This is the middle gear of a three-mesh train in a solar toy. It turns loose on the motor's 0.8 mm shaft, which spins at 6,500 rpm while the gear makes about 400 the same way.

Measured along the shaft from the motor's face:
- the motor's nose, 2.2 mm across, ends at 0.4 mm;
- the nylon output wheel, 36 teeth, which you drive, lies from 1.1 to 2.1;
- the nylon pinion that drives you, 9 teeth, lies from 2.5 to 5.3, with its own large wheel beyond 5.3;
- the motor pinion's end face, 3.5 mm across, is at 4.3.

Both neighbours turn on an axle 6.75 mm away. Teeth are module 0.3, 20°, pinions shifted +0.4 module and wheels −0.4. Each mesh is 4:1. Leave 0.2 mm of float at each end.

In the proof test the gear carries 0.5 mN m. Power is scarce, so drag counts. 200,000 a year.

Two meshes of 4:1 on one line call for a compound gear: a 36-tooth wheel and a 9-tooth pinion in one moulding. It is 3.5 mm long, which fills the space from 0.6 to 4.1 mm. The wheel is 1 mm thick and lies from 2.9 to 3.9, which clears the output wheel by 0.8 mm.

Acetal suits both nylon neighbours and slides well on the steel shaft. The bore has 0.1 mm of play. The shaft still drags on it at some 6,100 rpm of difference, and that loss comes with the layout.

The pinion's teeth take 0.5 / 1.35 = 0.37 N, about 8 MPa at the root on 1 mm of face.

Towards the motor pinion a boss of 2.4 mm, 0.2 high, takes the thrust on a small radius. The gate on that face is sunk 0.2 mm in a well 3.4 mm from the centre, outside the motor pinion's teeth, so its stub can't rub.

The part in build123d (millimetres):

```python
"""Second gear. z = 0 is the end face of its thrust boss, 4.1 mm from the motor's face; +z points to the motor."""

import math
from build123d import *

LEAD_IN = 0.3
PLAY = 0.2  # on the diameter of what runs; this small bore takes half of it
AXLE_D = 1.2
SHAFT_D = 0.8
MODULE, PINION_TEETH, GEAR_TEETH = 0.3, 9, 36
PRESSURE_ANGLE, SHIFT, BACKLASH = 20, 0.4, 0.06
PINION_ADDENDUM, GEAR_ADDENDUM, ROOT_CLEARANCE = 1, 1.15, 0.25
PINION_THICKER = 0.02  # taken from the wheel's teeth, to leave a land on the pinion's
GEAR_W, THRUST_BOSS_D, THRUST_BOSS_H = 1, 2.4, 0.2
GATE_R, GATE_WELL_D, GATE_WELL_DEPTH = 3.4, 1.6, 0.2  # the gate's stub lies sunk, outside the next pinion's teeth
SECOND_GEAR_L = 3.5
ON_FLOOR = (Align.CENTER, Align.CENTER, Align.MIN)


def polar(radius, degrees):
    return radius * math.cos(math.radians(degrees)), radius * math.sin(math.radians(degrees))


def bore_cutter(d, z0, z1, mouths):
    """A bore from z0 to z1 with a lead-in at the heights listed in mouths."""
    lead = min(LEAD_IN, d / 6)
    start = [(d / 2 + lead, z0), (d / 2, z0 + lead)] if z0 in mouths else [(d / 2, z0)]
    end = [(d / 2, z1 - lead), (d / 2 + lead, z1)] if z1 in mouths else [(d / 2, z1)]
    with BuildPart() as bore:
        with BuildSketch(Plane.XZ):
            Polygon((0, z0), *start, *end, (0, z1), align=None)
        revolve(axis=Axis.Z)
    return bore.part


def gear_outline(teeth):
    """The involute teeth of a pinion or a wheel, the first one centred on +y."""
    sign, addendum, mate = (1, PINION_ADDENDUM, GEAR_ADDENDUM) if teeth == PINION_TEETH else (-1, GEAR_ADDENDUM, PINION_ADDENDUM)
    alpha, shift = math.radians(PRESSURE_ANGLE), sign * SHIFT
    pitch_r = MODULE * teeth / 2
    base_r = pitch_r * math.cos(alpha)
    tip_r, root_r = pitch_r + MODULE * (addendum + shift), pitch_r - MODULE * (mate + ROOT_CLEARANCE - shift)
    thickness = MODULE * (math.pi / 2 + 2 * shift * math.tan(alpha)) + sign * PINION_THICKER - BACKLASH / 2

    def half_angle(r):
        roll = math.acos(min(base_r / r, 1))
        return math.degrees(thickness / (2 * pitch_r) + math.tan(alpha) - alpha - math.tan(roll) + roll)

    start_r = max(base_r, root_r)
    flank = (start_r, (start_r + tip_r) / 2, tip_r)
    step = 360 / teeth
    with BuildSketch() as outline:
        with BuildLine():
            for k in range(teeth):
                middle = 90 + k * step
                rising = [polar(r, middle - half_angle(r)) for r in flank]
                falling = [polar(r, middle + half_angle(r)) for r in reversed(flank)]
                ThreePointArc(*rising)
                Line(rising[-1], falling[0])
                ThreePointArc(*falling)
                gap = [polar(root_r, middle + half_angle(root_r)), polar(root_r, middle + step - half_angle(root_r))]
                Polyline(falling[-1], *gap, polar(start_r, middle + step - half_angle(start_r)))
        make_face()
    return outline.sketch


length = SECOND_GEAR_L
bore_d = SHAFT_D + PLAY / 2

web_top = THRUST_BOSS_H + GEAR_W
with BuildPart() as gear:
    Cylinder(THRUST_BOSS_D / 2, THRUST_BOSS_H, align=ON_FLOOR)
    extrude(Pos(0, 0, THRUST_BOSS_H) * gear_outline(GEAR_TEETH), GEAR_W)
    extrude(Pos(0, 0, web_top) * gear_outline(PINION_TEETH), length - web_top)
    with Locations((0, GATE_R, THRUST_BOSS_H)):
        Cone(GATE_WELL_D / 2, GATE_WELL_D / 2 - 0.15, GATE_WELL_DEPTH, align=ON_FLOOR, mode=Mode.SUBTRACT)
    add(bore_cutter(bore_d, 0, length, [0, length] if bore_d < AXLE_D else [0]), mode=Mode.SUBTRACT)

result = gear.part
```
